Seals the joint between an aluminium housing and its end caps, one at each end.
- Faces: 111 wide, 56.5 high, upper corners cut 4 and lower corners 9, all at 45°
- From the middle of the lower edge, y across and z up, mm:
  - cylinders, bore 40, at (±30, 31.5), with cap spigots through them
  - M5 screws at both ends: (±50, 52), (−7.5, 51), (7.5, 5.5)
  - lowest outer screws: (±50, 13.5) at the left end, (±50, 12) at the right
  - air ways of 4.2: (−35, 5.5) and (35, 6) at both ends; one of 4, drilled at a slant, at (0, 23) at the right only
  - channels in the right cap's face, 4 wide and 2.5 deep, which the gasket closes: from (0, 23) into the cylinder at (30, 31.5), and from (35, 6) round below that cylinder into the other
- At the left end the faces are solid round (0, 23)
- 6 bar, oil mist and grease, 5 to 50 °C
- Screws tightened to 5 N m, and again after settling
- 1,200 a year

The two ends differ only in their lowest outer screws, one air hole and the right cap's channels, so a single pattern can serve both. It covers the channels, and the housing's face backs it there. Slots 5.5 wide take the screws at either height. The hole at (0, 23) does no harm at the left end, where it lies between solid faces.

Hard fibre jointing with a nitrile binder suits oily air and flat machined faces. It is 0.5 mm thick and settles to about 0.45 under the screws, which changes the cylinders' length little.

The narrowest web, between a top screw's hole and the cut corner, is 1.5 mm. That is too slender for a steel-rule die, so the sheet is cut on a laser. The webs that hold pressure are wider: the least is 3.4 mm, between the air way at (−35, 5.5) and the lower edge.

The part in FreeCAD (millimetres):

```python
"""Gasket. One gasket for both ends, laid flat: the joint's y (across) and z (up) run along x and y here, from the middle of the lower edge."""

import FreeCAD as App
import Part
from FreeCAD import Vector

M5 = (5, 0.8, 4.2)
WIDTH = 111
HEIGHT = 57
TOP_CHAMFER, LOW_CHAMFER = 4.5, 9
BORE_D, BORE_Y, BORE_Z = 40, 30, 31.5
AIR_D = M5[2]
GALLERY_A, GALLERY_B = (-35, 5.5), (35, 6)  # air ways that run the housing's whole length
SLANT_MOUTH = (0, 23)
CAP_H = 56.5
GASKET_T = 0.5
SCREW_HOLE_D = 5.5
TOP_SCREWS = [(-50, 52), (50, 52)]
MIDDLE_SCREWS = [(-7.5, 51), (7.5, 5.5)]
THIN_LOW_SCREWS = [(-50, 12), (50, 12)]  # at the right end
THICK_LOW_SCREWS = [(-50, 13.5), (50, 13.5)]  # at the left end
BORES = [(-BORE_Y, BORE_Z), (BORE_Y, BORE_Z)]


def body_outline(height):
    """The chamfered section of housing and caps, as (y, z)."""
    y, knee = WIDTH / 2, HEIGHT - TOP_CHAMFER
    half = [(y - LOW_CHAMFER, 0), (y, LOW_CHAMFER), (y, knee), (y - (height - knee), height)]
    return half + [(-y, z) for y, z in reversed(half)]


def holes(points, diameter):
    return [Part.makeCylinder(diameter / 2, GASKET_T, Vector(x, y, 0)) for x, y in points]


def upright_slot(low, high, width):
    """A slot along y between two arc centres."""
    r = width / 2
    x, y0 = low
    y1 = high[1]
    edges = [
        Part.LineSegment(Vector(x + r, y0, 0), Vector(x + r, y1, 0)).toShape(),
        Part.Arc(Vector(x + r, y1, 0), Vector(x, y1 + r, 0), Vector(x - r, y1, 0)).toShape(),
        Part.LineSegment(Vector(x - r, y1, 0), Vector(x - r, y0, 0)).toShape(),
        Part.Arc(Vector(x - r, y0, 0), Vector(x, y0 - r, 0), Vector(x + r, y0, 0)).toShape(),
    ]
    return Part.Face(Part.Wire(edges)).extrude(Vector(0, 0, GASKET_T))


points = [Vector(y, z, 0) for y, z in body_outline(CAP_H)]
gasket = Part.Face(Part.makePolygon(points + points[:1])).extrude(Vector(0, 0, GASKET_T))

cutters = holes(BORES, BORE_D)
cutters += holes(TOP_SCREWS + MIDDLE_SCREWS, SCREW_HOLE_D)
for a, b in zip(THIN_LOW_SCREWS, THICK_LOW_SCREWS):
    cutters.append(upright_slot(a, b, SCREW_HOLE_D))
cutters += holes([GALLERY_A, GALLERY_B, SLANT_MOUTH], AIR_D)

result = gasket.cut(cutters)
Part.show(result)
```
